Two piston rods drive a slide table through this plate at its front. Heights are from the rod axes, widths from the middle plane.

- The rods are 18 mm either side. Each ends in a spool: 12 mm neck, 8.7 mm long, between 18 mm flanges 4.5 mm thick. Rods and table are already in place when the plate is fitted.
- The spools must float sideways, so that the rods carry thrust only.
- Thrust is 687 N out, 529 N back.
- The table's front face has M6 threads at 29 up, ±27.
- Customer tooling: three M8 screws, 16.5 up, 26 apart.
- A 14 mm bumper plug with a 14.8 mm barb sits 4 mm deep at the middle of the rear face, level with the rods.
- Room: 17 mm down to the deck, 38 mm up to the load face, and 36 mm to the side where a stop stands.
- 1,500 a year.

The plate has to go over spools that are already on their rods, so it gets two slots open toward the deck and drops on from above. Each slot is 13 mm wide round a 12 mm neck, which gives 0.5 mm of float to either side. The web between the flanges is 8.5 mm thick, 0.2 mm less than the neck's length. A 20 mm recess hides the outer flange within the 15 mm plate.

Thrust acts well below the screws and pries the plate about its top edge: 687 × 37.2/8.2/2 = 1.6 kN on each M6. Tightened to 7 N m, each clamps with about 5.8 kN, so the joint stays shut.

6061-T6 keeps the moving mass down. The shape is milled in two set-ups and hard anodised. The bumper's seat has a groove at its bottom for the barb.

The part in FreeCAD (millimetres):

```python
"""End plate: x runs forward from its rear face, y up from the deck (the rod axes are at y = 17), z across from the middle plane."""

import FreeCAD as App
import Part
from FreeCAD import Vector

BORE_Y = 17
BORE_PITCH = 36
EDGE = 0.3  # broken edges
PLATE_T = 15
PLATE_W = 69
PLATE_FOOT = 4.5
PLATE_TOP = 54.5
PLATE_CHAMFER = 2
SLOT_W, RECESS_W, PLATE_WEB = 13, 20, 8.5
PLATE_SCREW_Y, PLATE_SCREW_Z, TOOL_Y, TOOL_PITCH = 46, 27, 33.5, 26
END_BUMPER_D = 14
END_BUMPER_SINK = 4
BARB_GROOVE_D = 15
BARB_GROOVE_W = 1.5
PLATE_HEAD_SINK = 6.5
SIDES = (1, -1)
BORES_Z = [s * BORE_PITCH / 2 for s in SIDES]
FORWARD, REARWARD = Vector(1, 0, 0), Vector(-1, 0, 0)


def cylinder(d, length, x, y, z):
    """A cylinder that runs forward from x."""
    return Part.makeCylinder(d / 2, length, Vector(x, y, z), FORWARD)


def mouth(d, x, y, z, inward):
    """The broken edge of a hole in the face at x."""
    return Part.makeCone(d / 2 + EDGE, d / 2, EDGE, Vector(x, y, z), inward)


def plate_outline(slot=SLOT_W):
    """The end plate in (y, z), with two slots that are open toward the deck."""
    r, side, c = slot / 2, PLATE_W / 2, PLATE_CHAMFER
    edges = []
    path = [Vector(0, PLATE_FOOT, side - c)]
    for z in BORES_Z:
        start, end = Vector(0, BORE_Y, z + r), Vector(0, BORE_Y, z - r)
        path += [Vector(0, PLATE_FOOT, z + r), start]
        edges += Part.makePolygon(path).Edges
        edges.append(Part.Arc(start, Vector(0, BORE_Y + r, z), end).toShape())
        path = [end, Vector(0, PLATE_FOOT, z - r)]
    path += [
        Vector(0, PLATE_FOOT, c - side),
        Vector(0, PLATE_FOOT + c, -side),
        Vector(0, PLATE_TOP - c, -side),
        Vector(0, PLATE_TOP, c - side),
        Vector(0, PLATE_TOP, side - c),
        Vector(0, PLATE_TOP - c, side),
        Vector(0, PLATE_FOOT + c, side),
        Vector(0, PLATE_FOOT, side - c),
    ]
    edges += Part.makePolygon(path).Edges
    return Part.Face(Part.Wire(edges))


def end_edges(part):
    """The outlines of a part's rearmost and foremost faces."""
    return [e for e in part.Edges if abs(e.CenterOfMass.x) < 1e-4 or abs(e.CenterOfMass.x - PLATE_T) < 1e-4]


web = plate_outline().extrude(Vector(PLATE_WEB, 0, 0))
front = plate_outline(RECESS_W).translated(Vector(PLATE_WEB, 0, 0)).extrude(Vector(PLATE_T - PLATE_WEB, 0, 0))
plate = web.fuse(front).removeSplitter()
plate = plate.makeChamfer(EDGE, end_edges(plate))

holes = []

# screw holes
for s in SIDES:
    y, z = PLATE_SCREW_Y, s * PLATE_SCREW_Z
    holes += [
        cylinder(6.6, PLATE_T, 0, y, z),
        cylinder(11, PLATE_HEAD_SINK, PLATE_T - PLATE_HEAD_SINK, y, z),
        mouth(6.6, 0, y, z, FORWARD),
        mouth(11, PLATE_T, y, z, REARWARD),
    ]

# tooling threads, at their major diameter
for k in (-1, 0, 1):
    y, z = TOOL_Y, k * TOOL_PITCH
    holes += [
        cylinder(8, PLATE_T, 0, y, z),
        mouth(8, 0, y, z, FORWARD),
        mouth(8, PLATE_T, y, z, REARWARD),
    ]

# bumper seat, with a groove for the barb at its floor
holes += [
    cylinder(END_BUMPER_D, END_BUMPER_SINK, 0, BORE_Y, 0),
    mouth(END_BUMPER_D, 0, BORE_Y, 0, FORWARD),
    cylinder(BARB_GROOVE_D, BARB_GROOVE_W, END_BUMPER_SINK - BARB_GROOVE_W, BORE_Y, 0),
]

for hole in holes:
    plate = plate.cut(hole)

result = plate.removeSplitter()
Part.show(result)
```
